Inside a tiller's pivot tube, of 54 mm bore, a shaft takes torque from one chain sprocket to another at about 495 rpm; 300 are needed a year. Along it, from the first sprocket's outer face, come that sprocket's hub (0 to 36.5, 26-tooth spline, its last 10 mm bored out to 36 to clear the shaft's neck), a roller bearing (36.5 to 50.5, bore 35), a spherical roller bearing (391.5 to 414.5, bore 40), a spacer to 429.5 and the second hub (429.5 to 485.5, 30-tooth spline), both splines being of module 1.25 and both hubs clamped by a washer and an M10 bolt. A slipping clutch limits torque to 616 N m, when the chains pull with 6.9 kN at 7.5 and 13.7 kN at 462.

Both sprockets overhang their bearings, so the ends see bending and torsion together. I turn the shaft from 42CrMo4, hob the splines and grind the bearing seats.

A hob needs room to run out beside each spline. I give it necks of 29 and 34 mm that widen gradually to the bearing seats, since a sharp shoulder there would start a crack. The 29 neck is the weakest place in torsion: 16 × 616,000 / (π × 29³) = 129 MPa. With its bending the equivalent stress is about 230 MPa, too close to yield for plain structural steel under shock.

Between the bearings the shaft is 42 mm, which clears the tube by 6 mm. It rises to 48 as a shoulder for the spherical bearing. The shaft ends 1 and 2 mm inside the hubs' outer faces, so the washers clamp the hubs and not the shaft. Each end has an M10 thread, 22 deep.

The part in FreeCAD (millimetres):

```python
"""Cross shaft. z runs from the first, large sprocket to the second; the first one's outer face, from which the brief measures, lies at z = 139.5."""

import math
import FreeCAD as App
import Part
from FreeCAD import Vector


def toward(centre, reach, angle):
    return centre[0] + reach * math.cos(math.radians(angle)), centre[1] + reach * math.sin(math.radians(angle))


def bearing_of(a, b):
    """The angle at which b lies from a."""
    return math.degrees(math.atan2(b[1] - a[1], b[0] - a[0]))


def steps(start, *runs):
    """One side of a turned section, as (radius, z): from start, each run is (diameter, where it ends); a third number is its diameter there, if it tapers."""
    points = []
    for diameter, end, *taper in runs:
        points += [(diameter / 2, start), ([diameter, *taper][-1] / 2, end)]
        start = end
    return points


def section(outside, bore, edge=0.5):
    """The half section between an outside and a bore, with its square outer edges chamfered."""
    corners = [*outside, *bore[::-1]]
    corners = [p for p, q in zip(corners, corners[1:] + corners[:1]) if p != q]
    points = []
    for a, b, c in zip(corners[-1:] + corners, corners, corners[1:] + corners[:1]):
        before, after = math.dist(a, b), math.dist(b, c)
        turn = ((b[0] - a[0]) * (c[1] - b[1]) - (b[1] - a[1]) * (c[0] - b[0])) / before / after
        if turn > 0.99 and b[0] > 0 and min(before, after) > 2 * edge > 0:
            points += [toward(b, edge, bearing_of(b, a)), toward(b, edge, bearing_of(b, c))]
        else:
            points.append(b)
    return [(round(r, 4), round(z, 4)) for r, z in points]


def spline_size(teeth):
    """Outside of a splined shaft."""
    return SPLINE_MODULE * (teeth + 2)


PITCHES = {3: 0.5, 4: 0.7, 5: 0.8, 6: 1, 8: 1.25, 10: 1.5, 12: 1.75, 14: 2, 16: 2, 20: 2.5}
BEARINGS = {22208: (40, 80, 23, 53), "NJ1007": (35, 62, 14, 44.5)}  # bore, outside, width, inner ring
TIGHT = 0.01  # a k6 journal stands this much over its bearing's bore
RUN_OUT = 14  # the neck that a hob needs beside a spline
PRESSURE_ANGLE = 20
SPLINE_MODULE = 1.25
AXLE_SPLINE = 30
TILLER_SPLINE = 26
PTO_JOURNAL = 35 + TIGHT
PTO_SPROCKET_X = -154.5


def tapped_end(size, end, depth):
    """A blind thread in a shaft's end at z = end; depth is negative if it goes down."""
    core = size - PITCHES[size]
    bottom = end + depth + math.copysign(4 * PITCHES[size], depth)
    hole = [(size / 2, end), (size / 2, end + depth), (core / 2, end + depth), (core / 2, bottom), (0, bottom + math.copysign(0.3 * core, depth))]
    return hole if depth > 0 else hole[::-1]


def necked(spline, end, way, diameter):
    """The runs of a shaft from a spline's end to a diameter beside it (way 1), or from that diameter to the spline (-1): a neck that fades out with no shoulder."""
    root = round(SPLINE_MODULE * (spline - 2.5) - 0.4)
    return [(root, end + 5), (root, end + RUN_OUT, diameter)] if way > 0 else [(diameter, end - RUN_OUT), (diameter, end - 5, root), (root, end)]


def shaft(start, *runs, low, high):
    """A stepped shaft; low and high: (size, depth) of a thread in that end."""
    end = runs[-1][1]
    return section(steps(start, *runs), [*tapped_end(low[0], start, low[1]), *tapped_end(high[0], end, -high[1])])


TILLER_D, AXLE_D = (spline_size(teeth) - 0.2 for teeth in (TILLER_SPLINE, AXLE_SPLINE))
SIDE_IN = 554
TEETH_WIDE = 15
CROSS_HUB = 36.5
SIDE_HUB = 56
SIDE_CHAIN_X = -625  # the outer face of its sprockets
ROTOR_BEARING = SIDE_IN - BEARINGS[22208][2]
ROTOR_JOURNAL = 40 + TIGHT
SPLINE_START, SPLINE_END = -SIDE_CHAIN_X - SIDE_HUB + 5, -SIDE_CHAIN_X - 2
DRIVE_END = (*necked(AXLE_SPLINE, SPLINE_START, -1, ROTOR_JOURNAL), (AXLE_D, SPLINE_END))
CROSS_FACE = -PTO_SPROCKET_X - TEETH_WIDE  # of the large sprocket
CROSS_START, CROSS_NECK, CROSS_SEAT = CROSS_FACE + 1, CROSS_FACE + CROSS_HUB - RUN_OUT, CROSS_FACE + CROSS_HUB + BEARINGS["NJ1007"][2]
CROSS_SHAFT = shaft(CROSS_START, (TILLER_D, CROSS_NECK), *necked(TILLER_SPLINE, CROSS_NECK, 1, PTO_JOURNAL), (PTO_JOURNAL, CROSS_SEAT), (42, ROTOR_BEARING - 24), (42, ROTOR_BEARING - 10, 48), (48, ROTOR_BEARING),
                    *DRIVE_END, low=(10, 22), high=(10, 22))
CROSS_SPLINES = [(TILLER_SPLINE, CROSS_START, CROSS_NECK), (AXLE_SPLINE, SPLINE_START, SPLINE_END)]


def half_section(points):
    """The face to revolve; it stands on +y, where both splines have a gap, so that the seam crosses no tooth."""
    corners = [Vector(0, r, z) for r, z in points]
    return Part.Face(Part.makePolygon(corners + corners[:1]))


def flank(module, teeth, radii):
    """(radius, half the tooth's angle) along an involute tooth."""
    angle = math.radians(PRESSURE_ANGLE)
    base = module * teeth / 2 * math.cos(angle)
    at_base = math.pi / 2 / teeth + math.tan(angle) - angle
    rolls = [math.acos(min(base / r, 1)) for r in radii]
    return [(r, math.degrees(at_base - math.tan(roll) + roll)) for r, roll in zip(radii, rolls)]


def tooth_gaps(module, teeth, z):
    """What the hob takes from a blank; a tooth stands on +x."""
    root, tip = module * (teeth / 2 - 1.25), module * (teeth / 2 + 1.1)
    start = module * teeth / 2 * math.cos(math.radians(PRESSURE_ANGLE))
    side = flank(module, teeth, [root] + [start + (tip - start) * f for f in (0, 0.4, 1)])
    right, left = ([Vector(*toward((0, 0), r, hand * (half - 180 / teeth)), z) for r, half in side] for hand in (1, -1))
    outer = Vector(tip + module, 0, z)
    gap = Part.Face(Part.Wire([
        Part.Arc(right[0], Vector(root, 0, z), left[0]).toShape(),
        Part.LineSegment(left[0], left[1]).toShape(),
        Part.Arc(left[1], left[2], left[3]).toShape(),
        Part.LineSegment(left[3], outer).toShape(),
        Part.LineSegment(outer, right[3]).toShape(),
        Part.Arc(right[3], right[2], right[1]).toShape(),
        Part.LineSegment(right[1], right[0]).toShape(),
    ]))
    return [gap.rotated(Vector(0, 0, 0), Vector(0, 0, 1), (k + 0.5) * 360 / teeth) for k in range(teeth)]


def hob(piece, module, teeth, start, end):
    return piece.cut([gap.extrude(Vector(0, 0, end - start)) for gap in tooth_gaps(module, teeth, start)])


def splined(profile, *splines):
    """A shaft with splines (teeth, from, to)."""
    piece = half_section(profile).revolve(Vector(0, 0, 0), Vector(0, 0, 1), 360)
    for teeth, start, end in splines:
        piece = hob(piece, SPLINE_MODULE, teeth, start, end)
    return piece


result = splined(CROSS_SHAFT, *CROSS_SPLINES)
Part.show(result)
```
